- Closes the lower end of a laser head, and holds the cover glass that keeps smoke and scale off the lenses.
- Datum: the flat underside of the water-cooled head body; down is positive.
- Body: 150 mm across with a 54 mm opening for the beam. Four M4 threads, 12 mm deep, on a 105 mm circle.
- Cover glass: 59.9 mm across, 3 mm thick, lying against the body. A 2 mm O-ring under it wants squeezing to 1.6 mm.
- Screw heads on a 140 mm circle leave 134 mm free inside them.
- The beam's focus lies 206 mm down; at least 130 mm above the work must stay clear.
- Heat: scattered laser light from below.
- The glass is changed often. 20 nozzles a year.

I turn it from 6061-T6 bar, which leads the scattered heat up into the cooled body through a wide ring of contact.

The glass recess is 60 mm across and 4.6 mm deep: 3 mm of glass and 1.6 mm of squeezed ring. When the nozzle meets the body metal to metal, the ring has its right squeeze, whatever the screws' torque. Below the recess the bore stays at 54 mm, the same as the body's, so it cuts nothing from the beam.

The upper part is 124 mm across and 28 mm high, inside the ring of screw heads. The snout is 86 mm across and reaches 50 mm down, which leaves about 156 mm to the focus. It stays inside the four M4 screws, so a key reaches them straight from below for a glass change. A groove 4 mm wide and 3 mm deep runs round the rim.

CAD program (build123d, mm):

```python
"""Nozzle. z points up, and the underside of the head body, from which the brief measures down, lies at z = -151."""

import math
from collections import namedtuple
from build123d import *

CUT = Mode.SUBTRACT
X, Y, Z = Vector(1, 0, 0), Vector(0, 1, 0), Vector(0, 0, 1)


def polar(r, angle):
    return r * math.cos(math.radians(angle)), r * math.sin(math.radians(angle))


def circle_of(d, count, first=0):
    return [polar(d / 2, first + 360 * k / count) for k in range(count)]


def facing(way, x=0, y=0, z=0):
    """A frame at a point, with its z along way; its x is the piece's y if it looks along x, else the piece's x."""
    return Plane((x, y, z), x_dir=Y if abs(Vector(way).X) > 0.9 else X, z_dir=way).location


HERE = Location()


def outline(points, smooth=()):
    """A face in XY. A point (x, y, r) is a rounded corner; smooth lists (first, last) runs of points that lie on a spline."""
    spots = [Vector(p[0], p[1]) for p in points]
    edges, k, runs = [], 0, dict(smooth)
    while k < len(spots):
        last = runs.get(k, k + 1)
        edges.append(Edge.make_spline(spots[k:last + 1]) if k in runs else Edge.make_line(spots[k], spots[last % len(spots)]))
        k = last
    face = Face(Wire(edges))
    for p in points:
        if len(p) > 2:
            face = face.fillet_2d(p[2], [min(face.vertices(), key=lambda v: math.dist((v.X, v.Y), p[:2]))])
    return face


def hull(*circles):
    """The taut outline round circles (x, y, r) that are listed anticlockwise."""
    ways = []
    for (ax, ay, ar), (bx, by, br) in zip(circles, circles[1:] + circles[:1]):
        ways.append(math.degrees(math.atan2(by - ay, bx - ax) - math.acos((ar - br) / math.dist((ax, ay), (bx, by)))))
    rim = lambda c, angle: Vector(c[0], c[1]) + Vector(*polar(c[2], angle))
    edges = []
    for k, c in enumerate(circles):
        turn = (ways[k] - ways[k - 1]) % 360
        edges += [Edge.make_three_point_arc(*(rim(c, ways[k - 1] + turn * f) for f in (0, 0.5, 1))),
                  Edge.make_line(rim(c, ways[k]), rim(circles[(k + 1) % len(circles)], ways[k]))]
    return Face(Wire(edges))


def prism(section, z0, z1, at=HERE):
    face = section if isinstance(section, Face) else outline(section)
    return Solid.extrude(face.moved(Pos(0, 0, z0)), Z * (z1 - z0)).moved(at)


def drum(d, z0, z1, at=HERE):
    return Solid.make_cylinder(d / 2, abs(z1 - z0)).moved(at * Pos(0, 0, min(z0, z1)))


def spun(profile, at=HERE, angle=360):
    """Revolves points (radius, z) about z."""
    face = profile if isinstance(profile, Face) else outline(profile)
    return Solid.revolve(face.moved(Rot(90, 0, 0)), angle, Axis.Z).moved(at)


def block(x0, x1, y0, y1, z0, z1, r=0, at=HERE):
    """A box whose upright edges have the radius r."""
    return prism([(x, y, r) if r else (x, y) for x, y in ((x0, y0), (x1, y0), (x1, y1), (x0, y1))], z0, z1, at)


def chamfered(steps, bore=(), edge=0.5):
    """The profile (radius, z) of a round piece. steps and bore list (diameter, from, to) with z rising; every outside corner is broken."""
    outer = [(d / 2, z) for d, *ends in steps for z in ends]
    inner = [(d / 2, z) for d, *ends in bore for z in ends] or [(0, outer[0][1]), (0, outer[-1][1])]
    ring = [Vector(*p) for p in outer + inner[::-1]]
    ring = [p for p, before in zip(ring, ring[-1:] + ring) if (p - before).length > 1e-6]
    points = []
    for a, p, b in zip(ring[-1:] + ring, ring, ring[1:] + ring[:1]):
        if p.X > 0 and (p - a).cross(b - p).Z > 0 and min((p - a).length, (b - p).length) > 2.5 * edge:
            points += [p + (a - p).normalized() * edge, p + (b - p).normalized() * edge]
        else:
            points.append(p)
    return [(p.X, p.Y) for p in points]


Seat = namedtuple("Seat", "at d high cored fit", defaults=(0, 0))   # a round face or bore, cut from high down to the origin; cored: the hole that is there already; fit: the height of a fit's mouth
Spigot = namedtuple("Spigot", "at d high outer")                        # the same between a spigot of d, which stays, and outer
Flat = namedtuple("Flat", "at length width high cutter", defaults=(0,))   # a face that is milled right across, along x; cutter: a slim end mill that stays inside it
Spot = namedtuple("Spot", "at d high")                                  # a spot face, from a flat drill
Backface = namedtuple("Backface", "at d high edge")                     # a ring that looks away from the tool, between d and the bore or rim (edge) that a disc cutter comes past
Keyway = namedtuple("Keyway", "at length width high")                   # a slot with round ends, along x
Hole = namedtuple("Hole", "at d deep kind head sunk fine", defaults=("drill", 0, 0, False))   # from the origin down: drill, ream or tap, each also "through"; head, sunk: a counterbore; fine: a port's thread
PITCH = {3: 0.5, 4: 0.7, 5: 0.8, 6: 1, 8: 1.25, 10: 1.5, 12: 1.75, 20: 2.5}
PORT_PITCH = {10: 1, 12: 1.5, 16: 1.5}      # DIN 3852 ports, for screw plugs and hose fittings
CLEAR = {3: 3.4, 4: 4.5, 5: 5.5, 6: 6.6, 8: 9, 10: 11, 12: 13.5, 16: 17.5, 20: 22}
COUNTERBORE = {4: 8, 5: 10, 6: 11, 8: 15, 10: 18, 12: 20}
POINT = 0.3             # height of a 118 degree drill point, in diameters
LEAD_IN = 0.6           # chamfer at the mouth of a seat and the end of a spigot


def pitch_of(hole):
    return (PORT_PITCH if hole.fine else PITCH)[hole.d]


def passing(at, spots, m, thick, sunk=0):
    return [Hole(at * Pos(*s), CLEAR[m], thick, "drill through", COUNTERBORE[m] if sunk else 0, sunk) for s in spots]


def drill_depth(hole):
    """How far the drill's full diameter goes."""
    return hole.deep + (1 if "through" in hole.kind else 2.5 * pitch_of(hole) if hole.kind == "tap" else 0.6 if hole.kind == "ream" else 0.1 if hole.kind == "ream to the floor" else 0)


def drill_size(hole):
    return round(hole.d - pitch_of(hole) + 1e-6, 1) if "tap" in hole.kind else round(hole.d - 0.2, 1) if "ream" in hole.kind and hole.d <= 13 else hole.d - 0.5 if "ream" in hole.kind else hole.d


def removed(cut):
    """What a machining feature takes away."""
    if isinstance(cut, Seat):
        r = cut.d / 2
        mouth = [(r, cut.fit - LEAD_IN), (r + LEAD_IN + cut.high - cut.fit, cut.high)] if cut.fit else [(r, cut.high)]
        return spun([(0, 0), (r, 0), *mouth, (0, cut.high)], cut.at)
    if isinstance(cut, Spigot):
        return spun([(cut.d / 2, 0), (cut.outer / 2, 0), (cut.outer / 2, cut.high), (cut.d / 2, cut.high)], cut.at)
    if isinstance(cut, Spot):
        return drum(cut.d, 0, cut.high, cut.at)
    if isinstance(cut, Backface):
        small, large = sorted((cut.d / 2, cut.edge / 2 - math.copysign(1, cut.d - cut.edge)))
        return spun([(small, -cut.high), (large, -cut.high), (large, 0), (small, 0)], cut.at)
    if isinstance(cut, Flat):
        return block(-cut.length / 2, cut.length / 2, -cut.width / 2, cut.width / 2, 0, cut.high, cut.cutter / 2, cut.at)
    if isinstance(cut, Keyway):
        reach = (cut.length - cut.width) / 2
        return prism(hull((reach, 0, cut.width / 2), (-reach, 0, cut.width / 2)), 0, cut.high, cut.at)
    r, top, core, floor = cut.d / 2, 0.5, drill_size(cut) / 2, drill_depth(cut)
    mouth = [(0, top), (cut.head / 2, top), (cut.head / 2, -cut.sunk), (r, -cut.sunk)] if cut.head else [(0, top), (r, top)]
    if "through" in cut.kind:
        return spun([*mouth, (r, -floor), (0, -floor)], cut.at)
    under = [(core, -cut.deep), (core, -floor)] if floor > cut.deep else []
    return spun([*mouth, (r, -cut.deep), *under, (0, -floor - 2 * POINT * core)], cut.at)


def machine(cuts):
    """Takes the features out of the part that is being built: faces and seats first, then holes."""
    for cut in cuts:
        if not isinstance(cut, Hole):
            add(removed(cut), mode=CUT)
    if holes := [removed(cut) for cut in cuts if isinstance(cut, Hole)]:
        add(holes, mode=CUT)


BODY_FOOT = -151
NOZZLE_TIP = -201
LENS_D = 60
APERTURE = 54
GLASS_T = 3
SQUEEZED = 1.6
NOZZLE_BOLTS = circle_of(105, 4)
BODY_D = 150
NOZZLE_GROOVE = (118, -168, -164)
NOZZLE = chamfered([(86, NOZZLE_TIP, -179), (124, -179, BODY_FOOT)], [(APERTURE, NOZZLE_TIP, BODY_FOOT - GLASS_T - SQUEEZED), (LENS_D, BODY_FOOT - GLASS_T - SQUEEZED, BODY_FOOT)])
NOZZLE_CUTS = passing(facing(-Z, z=-179), NOZZLE_BOLTS, 4, 28, 6)

with BuildPart() as nozzle:
    add(spun(NOZZLE))
    add(drum(BODY_D, *NOZZLE_GROOVE[1:]) - drum(*NOZZLE_GROOVE), mode=CUT)
    machine(NOZZLE_CUTS)

result = nozzle.part
```
